Customers bolt part trays to the deck of a mobile robot, and the robot's own arm stands on one end of it. This is the deck's middle piece, lying on a steel frame.

From the deck's middle, x across and y along:
- Side pieces begin at x = ±100. The surround's opening is 811 mm long.
- Top surface 15 mm above the frame.
- 8 mm T-slots along y at 40 mm pitch, one at x = 0, for M8 T-nuts needing 16 × 6 mm of room.
- Frame threads for holding the piece down: M4 at x = ±80, y = −345, 90 and 345. Nothing may stand above the surface.
- The arm's mounting plate lies on top. Its four M8 bolts pass through into the frame at x = ±80, y = −395 and −189.
- The arm's cables rise through a 30 mm opening at (−14, −292).
- 500 N may stand over a 225 mm gap in the frame.
- Workshop air with coolant mist; 120 a year.

Slots along the full length call for a profile, and 120 pieces are only 97 m a year. So I saw 6063-T6 T-slot profile to 810 mm instead of milling slots, and anodise it.

The section is 200 × 15 mm with five slots. Each has a 5.5 mm floor, a room 16 mm wide and 6 mm high for the nut, and 3.5 mm lips above. Four hollows of 17 × 8 mm between the slots save weight. With 500 N in the middle of the gap, 28 N m gives about 5 MPa.

The hold-down holes are 4.5 mm and lie in the outer slots. An M4 cap head passes the 8 mm slot and ends 5.5 mm below the surface. The arm's bolts get 9 mm holes in the same slots, which open the lips slightly there. One 30 mm hole passes the cables.

Plain slots would keep customers from getting a T-nut into the laid deck: the nut is 16 mm wide and the slot 8 mm, and the surround stands 0.5 mm from each end. So each of the five slots has its lips milled away 17 mm wide from y = 60 to 120, and nuts up to 24 mm long drop in on either side of the M4 heads at y = 90. No nut holds within an opening. Even the full 28 N m there would give only 6.4 MPa.

The part in CadQuery (millimetres):

```python
"""Middle plank."""

import cadquery as cq

CLEAR = {3: 3.4, 4: 4.5, 5: 5.5, 6: 6.6, 8: 9, 12: 13.5}
ARM_AT = (-14, -292)
DECK_Z = 710
DECK_TOP = 725
SLOT_PITCH, SLOT_W, DECK_LENGTH, PLANK_SLOTS = 40, 8, 810, (4, 5)
SLOT_ROOM, SLOT_FLOOR = (16, 6), 5.5  # takes M8 T-nuts
NUT_OPENING, NUT_OPENING_Y = (17, 60), 90  # in each slot's lips; T-nuts drop in on either side of the screws there
ADAPTER_BOLTS = (160, 206)
CABLE_HOLE = 30
POST_AT = (263, 345)
DECK_SCREWS = [(way * x, y) for x in (80, 120, 240) for way in (1, -1) for y in (-POST_AT[1], 90, POST_AT[1])]

QUARTERS = [(x, y) for x in (1, -1) for y in (1, -1)]
ARM_BOLTS = [(x * ADAPTER_BOLTS[0] / 2, ARM_AT[1] + y * ADAPTER_BOLTS[1] / 2) for x, y in QUARTERS]
ARM_BOLTS = [(x, y) for x, y in ARM_BOLTS]

slots = PLANK_SLOTS[1]
height = DECK_TOP - DECK_Z


def grooves(count, width, depth, middle_z):
    """Equal grooves along the whole plank, side by side."""
    return (
        cq.Workplane("XZ", origin=(0, 0, middle_z))
        .rarray(SLOT_PITCH, 1, count, 1)
        .rect(width, depth)
        .extrude(DECK_LENGTH / 2, both=True)
    )


def holes(diameter, depth, places):
    return cq.Workplane("XY").pushPoints(places).circle(diameter / 2).extrude(depth)


screws = [(x, y) for x, y in DECK_SCREWS if abs(x) < slots * SLOT_PITCH / 2]
lips_z = SLOT_FLOOR + SLOT_ROOM[1]
nut_openings = (
    cq.Workplane("XY", origin=(0, NUT_OPENING_Y, lips_z))
    .rarray(SLOT_PITCH, 1, slots, 1)
    .rect(*NUT_OPENING)
    .extrude(height - lips_z)  # through the lips only
    .edges("|Z")
    .fillet(4)
)

plank = (
    cq.Workplane("XY")
    .box(slots * SLOT_PITCH, DECK_LENGTH, height, centered=(True, True, False))
    .cut(grooves(slots, *SLOT_ROOM, SLOT_FLOOR + SLOT_ROOM[1] / 2))
    .cut(grooves(slots, SLOT_W, height, SLOT_FLOOR + height / 2))
    .cut(grooves(slots - 1, 17, height - 7, height / 2))
    .cut(holes(CLEAR[4], SLOT_FLOOR, screws))
    .cut(nut_openings)
    .cut(holes(CLEAR[8], height, ARM_BOLTS))
    .cut(holes(CABLE_HOLE, height, [ARM_AT]))
)

result = plank
```
